- Squeezes a silicone tube, 2.4 mm bore and 4 mm outside, against a round track in a small peristaltic pump. It rolls freely on its pin.
- From the rotor's axis: track radius 22 mm, pin axis at 14.9 mm.
- The acetal pin is 6.0 mm at its foot and tapers to 5.7 mm at its tip.
- Along the pin there is 17 mm between the rotor's disc and the cover. The tube runs 6 mm above the disc.
- The tube pushes back with about 10 N. Play and flex of the whole pump open the gap by about 0.55 mm.
- In use the gap must be 0.75 to 0.85 of the tube's two walls.
- Runs dry; a burst tube may wet it.
- 12,000 a year.

The gap sets the diameter. Two tube walls are 1.6 mm, so the running gap should be 1.2 to 1.36 mm. Taking off 0.55 mm for play and flex leaves about 0.7 mm at rest. The roller's radius is then 22 - 14.9 - 0.7 = 6.4 mm, a diameter of 12.8 mm.

I mould it in PA6, which runs dry on the acetal pin without the two being the same plastic. The tool parts at mid-length, so the draft falls away to both ends: only 0.07 mm on the radius, which hardly changes the squeeze across the tube's width.

The bore is 6.06 mm in the middle and opens to 6.22 mm at the ends, so it turns freely on the pin's foot. A length of 16.3 mm leaves 0.7 mm of end play in the 17 mm space. The ends are bevelled by about 0.6 mm. Both ends are alike, and it can't be fitted the wrong way round.

The part in FreeCAD (millimetres):

```python
"""Roller."""

import FreeCAD as App
import Part
from FreeCAD import Vector

ROLLER_D = 12.8
ROLLER_L = 16.3
PIN_D = 6


def turned(*profile):
    """A profile of (radius, z), revolved about z."""
    points = [Vector(radius, 0, z) for radius, z in profile]
    face = Part.Face(Part.makePolygon(points + points[:1]))
    return face.revolve(Vector(0, 0, 0), Vector(0, 0, 1), 360)


bore, r = PIN_D / 2 + 0.03, ROLLER_D / 2
roller = turned(
    (bore + 0.08, 0),
    (r - 0.7, 0),
    (r - 0.07, 0.6),
    (r, ROLLER_L / 2),
    (r - 0.07, ROLLER_L - 0.6),
    (r - 0.7, ROLLER_L),
    (bore + 0.08, ROLLER_L),
    (bore, ROLLER_L / 2),
)

result = roller
Part.show(result)
```
